In a vacuum valve, a short stem stroke is multiplied by a flat lever. Datum: its pivot, with x towards the knee joint.

- Pivot and knee: 8 mm pins, the knee at (75, 0).
- Crank: a 6 mm pin at (22.7, 10.6), fixed in the lever and standing out on both sides.
- Bracket, links and stem leave a gap 6.4 mm wide for the lever. The bracket's throat ends 11.5 mm from the pivot.
- With the valve open, a lug of 7.5 mm radius lies in the lever's own plane, centred at (19.6, -13.2). Keep 1.5 mm clear of it.
- Worst load, jammed near open: the link pushes the knee outward with 4.7 kN along x and 1.1 kN along y, against 4 kN from the stem on the crank.
- Ultra-high vacuum, no grease, 150 °C bake. 800 a year.

Three holes and a flat gap call for a plate: 6 mm thick, laser cut, with the holes drilled and reamed in a jig so that their spacing holds.

The outline is the triangle between the holes, grown by 7 mm all round. That would overlap the lug by 1.3 mm when the valve is open, so the lower edge is hollowed with a 16 mm radius, which leaves 2.2 mm clear.

The hollow and the crank hole fall in nearly the same section, and that is the weakest one. The jammed load bends it with 85 N·m over about 440 mm³, and with the pull added the lower edge sees some 250 MPa. 304 would yield, so the lever is 17-4PH, which is well above that as bought.

Pivot and knee are 8 mm for loose pins. The crank hole is 5.98 mm, a press fit for its pin.

The model, in build123d:

```python
"""Lever. The pivot is the origin, and the knee lies along x."""

from math import cos, radians, sin
from build123d import *

PIN_D = 6
LINK_PIN_D = 8
PRESS = 0.02  # a dowel's hole is reamed so much under
LUG_T = 6
EYE_R = 7
ARM, CRANK, CRANK_ANGLE = 75, 25, 25
HOLLOW_AT, HOLLOW_R = (20, -19.5), 16


def polar(r, angle):
    return r * cos(radians(angle)), r * sin(radians(angle))


holes = [(0, 0), (ARM, 0), polar(CRANK, CRANK_ANGLE)]
with BuildPart() as lever:
    with BuildSketch():
        Polygon(*holes, align=None)
        offset(amount=EYE_R)
        with Locations(HOLLOW_AT):  # clears the open carriage's lug
            Circle(HOLLOW_R, mode=Mode.SUBTRACT)
    extrude(amount=LUG_T / 2, both=True)
    with Locations(holes[:2]):
        Hole(LINK_PIN_D / 2)
    with Locations(holes[2]):
        Hole((PIN_D - PRESS) / 2)

result = lever.part
```
